- Keeps users' fingers out of turning screws and moving sliders in a robotic hand's forearm.
- The moving parts stand between two round plates of 94 mm diameter. The lower plate is 4 mm thick, the upper 5 mm, with 65 mm between them.
- Measured up from the lower plate's underside, M2 threads lie in the rims at 2 mm and 71.5 mm. Round the axis they stand at 75°, 105°, 255° and 285°.
- Five notches, each 15 mm wide, break the lower plate's rim, at 54°, 126°, 198°, 270° and 342°.
- Two 2.4 mm cables hang in a bow close outside the cover, near 175°. They are held above and below it.
- Tendons are adjusted through this space, so the cover comes off sideways while everything else stays assembled.
- Outside limit: 110 mm across, screw heads included.
- Hands touch it often. The only load is a hand's grip.
- Twenty pieces a year, two to a hand.

Two pieces to a hand mean two equal halves, which come off sideways. The half behind the cables comes off second: it is first turned a quarter turn round the plates, clear of them. Each is a 178° arc, which leaves a gap of about 1.6 mm at each seam: room for rolling error, and too narrow for a finger.

Laser-cut 5052 sheet, rolled to a 47 mm inside radius, needs no tooling. At 0.4 mm it weighs about 12 g. The two plate rims support it along both long edges, except at the lower rim's notches, so the sheet mostly has to span the 65 mm between them. The seam at 270° stands over a notch. There the lower corner of each half reaches about 7 mm past the rim, and is the weak spot under a hand's grip.

The height is 75 mm. It covers both rims and hangs 1 mm below the lower plate. Four M2 screws hold each half, at ±75° from its middle, close to the free ends. Their holes are 2.6 mm, to forgive small errors in the roll.

Thin sheet cuts skin, so the corners are rounded to 1 mm and the outer edge is brushed to 0.2 mm. Hands meet the inner edge too, below the lower plate and whenever the cover comes off. Left sharp, it would cut them, so it is broken by 0.1 mm all round. That leaves 0.1 mm of the sheet's thickness flat between the two.

The model, in FreeCAD:

```python
"""Guard. One of two halves that keep fingers out of the screws and sliders; z = 0 is its lower edge, 1 mm below the lower plate's underside"""

import math
import FreeCAD as App
import Part
from FreeCAD import Vector

PACK_D = 94
ADAPTER_T, BASE_T, LOWER_L, MOTOR_PLATE_T, UPPER_L, DECK_T = 7, 4, 75, 4, 65, 5
GUARD_T = 0.4
GUARD_ARC = 178
GUARD_SKIRT = 1
GUARD_H = GUARD_SKIRT + MOTOR_PLATE_T + UPPER_L + DECK_T
GUARD_HOLE = 2.6
GUARD_SCREW_ANGLE = 75
GUARD_CORNER, GUARD_EDGE, GUARD_INNER_EDGE = 1, 0.2, 0.1  # the corners are cut round, the outer edge is brushed round and the inner one broken, for the hand
BASE_TOP = ADAPTER_T + BASE_T
MOTOR_Z = BASE_TOP + LOWER_L
DECK_Z = MOTOR_Z + MOTOR_PLATE_T + UPPER_L


def polar(r, angle):
    return r * math.cos(math.radians(angle)), r * math.sin(math.radians(angle))


def wall_edges(shape, radius):
    """The edges around the cylindrical wall of the given radius."""
    return [e for f in shape.Faces
            if isinstance(f.Surface, Part.Cylinder) and abs(f.Surface.Radius - radius) < 1e-4
            for e in f.Edges]


GUARD_Z = MOTOR_Z - GUARD_SKIRT
GUARD_ROWS = (MOTOR_Z + MOTOR_PLATE_T / 2 - GUARD_Z, DECK_Z + DECK_T / 2 - GUARD_Z)

origin, up = Vector(0, 0, 0), Vector(0, 0, 1)
outer = Part.makeCylinder(PACK_D / 2 + GUARD_T, GUARD_H, origin, up, GUARD_ARC)
inner = Part.makeCylinder(PACK_D / 2, GUARD_H, origin, up, GUARD_ARC)
part = outer.cut(inner).Solids[0]
part.rotate(origin, up, -GUARD_ARC / 2)

part = part.makeFillet(GUARD_CORNER, [e for e in part.Edges if e.Length < 2 * GUARD_T])
part = part.makeFillet(GUARD_INNER_EDGE, wall_edges(part, PACK_D / 2))
part = part.makeFillet(GUARD_EDGE, wall_edges(part, PACK_D / 2 + GUARD_T))

for z in GUARD_ROWS:
    for way in (1, -1):
        along = Vector(*polar(1, way * GUARD_SCREW_ANGLE), 0)
        part = part.cut(Part.makeCylinder(GUARD_HOLE / 2, PACK_D, Vector(0, 0, z), along))

result = part
Part.show(result)
```
